- Needed: 2,000 a year of the housing for a piston that opens a vacuum valve by air and is returned by a spring.
- Datum: the underside, z = 0, standing on a base 57.5 mm wide.
- The base's spigot, 39.42 mm wide and 6 mm high, enters the bore with an O-ring.
- Piston 39 mm wide, with an O-ring and a guide strip for a 39.5 mm bore. Its crown is at z = 25 when shut and must stop at z = 41.
- Spring 16.7 mm outside, upper end at z = 43, 222 N.
- Four M2.5 screws with 4.5 mm heads clamp the piece down, on a 52.6 mm circle at 45 degrees and every 90.
- Two M2.5 screws rise 5 mm from the base, on a 45 mm circle at 15 and 195 degrees.
- 4 mm round switches sense a magnet at z = 22.4 (shut, switch at 180 degrees) and 38.4 (open, switch at 0 degrees).
- Air under the piston: 6 bar, 547 N upwards. The space above vents through an M3 silencer.
- Height limit 60 mm.

The bore must be smooth for the seal and the outside has to make room for screws and switches. I turn and fine-bore the piece from 6061-T6, mill the outside and anodise it.

The bore is 41 mm deep, so its roof is the piston's stop. A 17.5 mm pocket 2 mm deeper centres the spring. The roof is 5 mm thick, and 3 mm over the pocket, where the M3 vent goes through. A taper at the mouth leads the seals in.

The body is 49 mm wide on a 6 mm foot. Left round, it would foul the screw heads, whose inner edges lie 24.05 mm from the axis. Four flats, 44 mm across, clear them by 2 mm.

Each switch slides into a 4.1 mm slot with a 2.8 mm mouth, so it cannot fall out sideways. The slots leave 0.8 mm to the bore; even if the whole wall were that thin, 6 bar would give 15 MPa. The slot for shut is the longer one. The two lower screws get 6 mm of thread in blind holes.

The part in OpenSCAD (millimetres):

```openscad
// Cylinder.

$fn = 96;
eps = 0.01;

EDGE = 0.3;
LEAD_H = 1.5;  // lead-in for the seals
LEAD_W = 0.5;
SEAT_Z = 31;
SEAT_H = 6.5;
STACK_D = 57.5;
BONNET_Z = 70;
BONNET_H = 4;
SCREWS = 4;
SCREW_CIRCLE = 52.6;
SCREW_START = 45;
SCREW_D = 2.5;
SCREW_PITCH = 0.45;
SCREW_HOLE = 2.9;
TIES = 2;
TIE_CIRCLE = 45;
TIE_START = 15;
TIE_THREAD_L = 6;
TIE_DRILL_L = 7;
STROKE = 16;
POPPET_H = 4;
RING_FLANGE_H = 1.5;
BASE_H = 12;
RECESS_H = 1.4;
BOSS_TOP = 22.5;
GROOVE_W = 3.3;
CYLINDER_D = 49;
CYLINDER_AF = 44;
CYLINDER_H = 46;
CYLINDER_EDGE = 0.8;
FOOT_H = 6;
FOOT_R = 1;
SENSOR_D = 4.1;  // C-slots for round 4 mm cylinder switches
SENSOR_MOUTH = 2.8;
SENSOR_X = 22.6;
SENSOR_SLOTS = [[1, 21.5, 19], [-1, 38, 32.5]];  // side, length, depth
VENT_D = 3;
BORE_D = 39.5;
POCKET_D = 17.5;
ROOF_H = 3;
PISTON_LAND = 1.25;
PISTON_GAP = 1;
BAND_GROOVE_W = 2.6;
BONNET_TOP = BONNET_Z + BONNET_H;
POPPET_Z = SEAT_Z + SEAT_H;
PISTON_Z = POPPET_Z + POPPET_H;
BASE_Z = BONNET_TOP + RING_FLANGE_H - RECESS_H;
CYLINDER_Z = BASE_Z + BASE_H;
STEM_L = BASE_Z + BOSS_TOP + PISTON_GAP - PISTON_Z;
PISTON_GROOVE_Z = STEM_L + PISTON_LAND;
GUIDE_Z = PISTON_GROOVE_Z + GROOVE_W + PISTON_LAND;
MAGNET_Z = GUIDE_Z + BAND_GROOVE_W + PISTON_LAND;
PISTON_L = MAGNET_Z + BAND_GROOVE_W + PISTON_LAND;
BORE_H = PISTON_Z + PISTON_L + STROKE - CYLINDER_Z;

// Cuts a round hole from the lower face up to height h.
module bore(d, h) {
    translate([0, 0, -eps])
        cylinder(d = d, h = h + eps);
}

// Opens the lower mouth of a bore.
module lead_in(d) {
    translate([0, 0, -eps])
        cylinder(r1 = d / 2 + LEAD_W * (1 + eps / LEAD_H), r2 = d / 2, h = LEAD_H + eps);
}

module screw_places() {
    for (i = [0 : SCREWS - 1])
        rotate([0, 0, SCREW_START + i * 360 / SCREWS])
            translate([SCREW_CIRCLE / 2, 0, 0])
                children();
}

module tie_places() {
    for (i = [0 : TIES - 1])
        rotate([0, 0, TIE_START + i * 360 / TIES])
            translate([TIE_CIRCLE / 2, 0, 0])
                children();
}

module foot() {
    rotate_extrude()
        polygon([
            [0, 0],
            [STACK_D / 2, 0],
            [STACK_D / 2, FOOT_H - EDGE],
            [STACK_D / 2 - EDGE, FOOT_H],
            [0, FOOT_H]
        ]);
}

module barrel() {
    r = CYLINDER_D / 2;
    intersection() {
        rotate_extrude()
            polygon(concat(
                [[0, eps], [r + FOOT_R, eps]],
                [for (a = [270 : -7.5 : 180])
                    [r + FOOT_R + FOOT_R * cos(a), FOOT_H + FOOT_R + FOOT_R * sin(a)]],
                [[r, CYLINDER_H - CYLINDER_EDGE], [r - CYLINDER_EDGE, CYLINDER_H], [0, CYLINDER_H]]
            ));
        // four flats clear the screw heads
        rotate([0, 0, SCREW_START])
            translate([-CYLINDER_AF / 2, -CYLINDER_AF / 2, 0])
                cube([CYLINDER_AF, CYLINDER_AF, CYLINDER_H + 1]);
    }
}

module sensor_slot(side, length, depth) {
    rotate([0, 0, side > 0 ? 0 : 180])
        translate([SENSOR_X, 0, CYLINDER_H]) {
            translate([0, 0, -depth])
                cylinder(d = SENSOR_D, h = depth + eps);
            rotate([90, 0, 90])
                linear_extrude(SENSOR_D)
                    hull() {
                        translate([0, SENSOR_MOUTH / 2 - length])
                            circle(d = SENSOR_MOUTH);
                        translate([-SENSOR_MOUTH / 2, 0])
                            square([SENSOR_MOUTH, 1]);
                    }
        }
}

difference() {
    union() {
        foot();
        barrel();
    }
    bore(BORE_D, BORE_H);
    lead_in(BORE_D);
    bore(POCKET_D, CYLINDER_H - ROOF_H);
    bore(VENT_D, CYLINDER_H + eps);
    screw_places()
        bore(SCREW_HOLE, CYLINDER_H);
    tie_places() {
        bore(SCREW_D, TIE_THREAD_L);
        bore(SCREW_D - SCREW_PITCH, TIE_DRILL_L);
    }
    for (s = SENSOR_SLOTS)
        sensor_slot(s[0], s[1], s[2]);
}
```
